The upper deck of a quadcopter's hub. Datum: hub centre, x to the right, y forward.

- Rests on eight clamp blocks, each 36 mm across the arm and 6 mm along it, centred 78.5 and 108 mm out on the four diagonals. Each has two M3 threads, 15 mm either side of the diagonal.
- Four upright walls stand 76 mm from the centre. Each sends up two tabs, 9 x 1.5 mm, 33 mm either side of its middle.
- Carries an autopilot at the centre, with leads passing down round it, and an antenna mast at x = 60 with M3 holes on a 20 to 32 mm circle.
- A 2 mm hex key must reach screws below at (±64.5, ±17.5) and (±47, 0).
- The arms' clamps hold without this deck. It must lift off for wiring.
- Propeller tips pass 149.5 mm from the centre on the diagonals.
- Outdoors, damp; 250 a year.

The clamps carry the arms by themselves, so this deck can be light: 1.5 mm phenolic laminate, routed in one piece.

A 162 mm square covers the walls. Ears 38 mm wide run out to 115 mm on the diagonals; they cover the outer blocks, which end at 111 mm, and stay clear of the propellers. Sixteen 3.2 mm holes take the deck's own M3 screws, so it comes off without touching the clamps.

The tab slots are 1.8 mm wide for 1.5 mm tabs, which lets the deck drop on by hand. Six petal openings between 12 and 27 mm radius pass the autopilot's leads. The mast gets a 9 mm hole for its cable and four radial slots that span its circles.

Six more 3.2 mm holes let the hex key through to the screws below. Inside corners are rounded for the cutter, 2 mm at the ears and 1 mm in the petals. There are also strap slots, four wire holes and four spare M3 holes.

The model, in FreeCAD:

```python
"""Top plate."""

import math

import FreeCAD as App
import Part
from FreeCAD import Vector

M3_CLEAR = 3.2
ARM_ANGLES = (45, 135, 225, 315)
HUB_SIDE = 162
SHEET = 1.5
EAR_REACH, EAR_WIDTH, EAR_RADIUS, ROOT_RADIUS = 115, 38, 1, 2
CLAMP_STATIONS, CLAMP_PITCH = (78.5, 108), 30
STRAP_SLOT, STRAP_Y = (44, 5), 61
WIRE_HOLE_D, WIRE_HOLE_PITCH = 9, 97
DECK_HOLE_PITCH = (71, 100)
PETALS, PETAL_RADII, PETAL_START, PETAL_SPAN, PETAL_CORNER = 6, (12, 27), 31, 28, 1
MAST_X, MAST_SLOT_RADII = 60, (9.5, 16.5)
WALL_AT = 76
TAB_PLAY = 0.3
TAB_WIDTH, TAB_PITCH = 9, 66
TAB_SLOT = (TAB_WIDTH + SHEET - TAB_PLAY, SHEET + TAB_PLAY)
LEG_X, SOCKET_SCREW_R = 64.5, 17.5
SOCKET_SCREWS = ((0, SOCKET_SCREW_R), (0, -SOCKET_SCREW_R), (-SOCKET_SCREW_R, 0))

Z_AXIS = Vector(0, 0, 1)


def upright_edges(shape):
    """The edges that run through the sheet's thickness."""
    return [e for e in shape.Edges if e.BoundBox.ZLength > SHEET / 2]


def inside_corners(shape):
    """The sharp re-entrant corners of the deck's outline, where the ears leave the square."""
    corners = []
    for edge in upright_edges(shape):
        c = edge.CenterOfMass
        if abs(max(abs(c.x), abs(c.y)) - HUB_SIDE / 2) < 0.01:
            corners.append(edge)
    return corners


def hole(diameter, x=0, y=0):
    return Part.makeCylinder(diameter / 2, SHEET, Vector(x, y, 0))


def slot(length, width):
    """A round-ended slot along X, centred on the origin, with its overall length."""
    r = width / 2
    x = length / 2 - r
    wire = Part.Wire([
        Part.LineSegment(Vector(-x, -r, 0), Vector(x, -r, 0)).toShape(),
        Part.Arc(Vector(x, -r, 0), Vector(x + r, 0, 0), Vector(x, r, 0)).toShape(),
        Part.LineSegment(Vector(x, r, 0), Vector(-x, r, 0)).toShape(),
        Part.Arc(Vector(-x, r, 0), Vector(-x - r, 0, 0), Vector(-x, -r, 0)).toShape(),
    ])
    return Part.Face(wire).extrude(Vector(0, 0, SHEET))


def polar(shapes, radius, count, start_angle=0):
    """Copies of the shapes, moved out along X and spread around the Z axis."""
    return [
        s.translated(Vector(radius, 0, 0)).rotated(Vector(0, 0, 0), Z_AXIS, start_angle + k * 360 / count)
        for k in range(count)
        for s in shapes
    ]


def motor_cross(hole_d, radii):
    """A centre hole with four radial M3 slots on the diagonals."""
    radial_slot = slot(radii[1] - radii[0] + M3_CLEAR, M3_CLEAR)
    return [hole(hole_d)] + polar([radial_slot], sum(radii) / 2, 4, start_angle=45)


def hub_blank():
    """The deck's outline, with its clamp screw holes, tab slots, strap slots and hex key holes."""
    blank = Part.makeBox(HUB_SIDE, HUB_SIDE, SHEET, Vector(-HUB_SIDE / 2, -HUB_SIDE / 2, 0))
    ear = Part.makeBox(2 * EAR_REACH, EAR_WIDTH, SHEET, Vector(-EAR_REACH, -EAR_WIDTH / 2, 0))
    ear = ear.makeFillet(EAR_RADIUS, upright_edges(ear))
    blank = blank.multiFuse([ear.rotated(Vector(0, 0, 0), Z_AXIS, angle) for angle in ARM_ANGLES[:2]])
    blank = blank.removeSplitter()
    blank = blank.makeFillet(ROOT_RADIUS, inside_corners(blank))

    openings = []
    clamp_holes = [hole(M3_CLEAR, 0, y) for y in (-CLAMP_PITCH / 2, CLAMP_PITCH / 2)]
    for station in CLAMP_STATIONS:
        openings += polar(clamp_holes, station, 4, start_angle=ARM_ANGLES[0])
    tab_slot = slot(*TAB_SLOT).rotated(Vector(0, 0, 0), Z_AXIS, 90)
    tab_slots = [tab_slot.translated(Vector(0, y, 0)) for y in (-TAB_PITCH / 2, TAB_PITCH / 2)]
    openings += polar(tab_slots, WALL_AT, 4)
    openings += [slot(*STRAP_SLOT).translated(Vector(0, y, 0)) for y in (-STRAP_Y, STRAP_Y)]
    openings += polar([hole(M3_CLEAR, x, y) for x, y in SOCKET_SCREWS], LEG_X, 2)
    return blank.cut(openings)


def petal():
    def point(radius, angle):
        a = math.radians(angle)
        return Vector(radius * math.cos(a), radius * math.sin(a), 0)

    middle, end = PETAL_START + PETAL_SPAN / 2, PETAL_START + PETAL_SPAN
    inner = [point(PETAL_RADII[0], a) for a in (PETAL_START, middle, end)]
    outer = [point(PETAL_RADII[1], a) for a in (PETAL_START, middle, end)]
    wire = Part.Wire([
        Part.LineSegment(inner[0], outer[0]).toShape(),
        Part.Arc(*outer).toShape(),
        Part.LineSegment(outer[2], inner[2]).toShape(),
        Part.Arc(inner[2], inner[1], inner[0]).toShape(),
    ])
    opening = Part.Face(wire).extrude(Vector(0, 0, SHEET))
    return opening.makeFillet(PETAL_CORNER, upright_edges(opening))


openings = polar([petal()], 0, PETALS)
for i in (-0.5, 0.5):
    for j in (-0.5, 0.5):
        openings.append(hole(WIRE_HOLE_D, i * WIRE_HOLE_PITCH, j * WIRE_HOLE_PITCH))
        openings.append(hole(M3_CLEAR, i * DECK_HOLE_PITCH[0], j * DECK_HOLE_PITCH[1]))
# foot of the antenna mast
openings += [s.translated(Vector(MAST_X, 0, 0)) for s in motor_cross(WIRE_HOLE_D, MAST_SLOT_RADII)]
plate = hub_blank().cut(openings)

result = plate
Part.show(result)
```
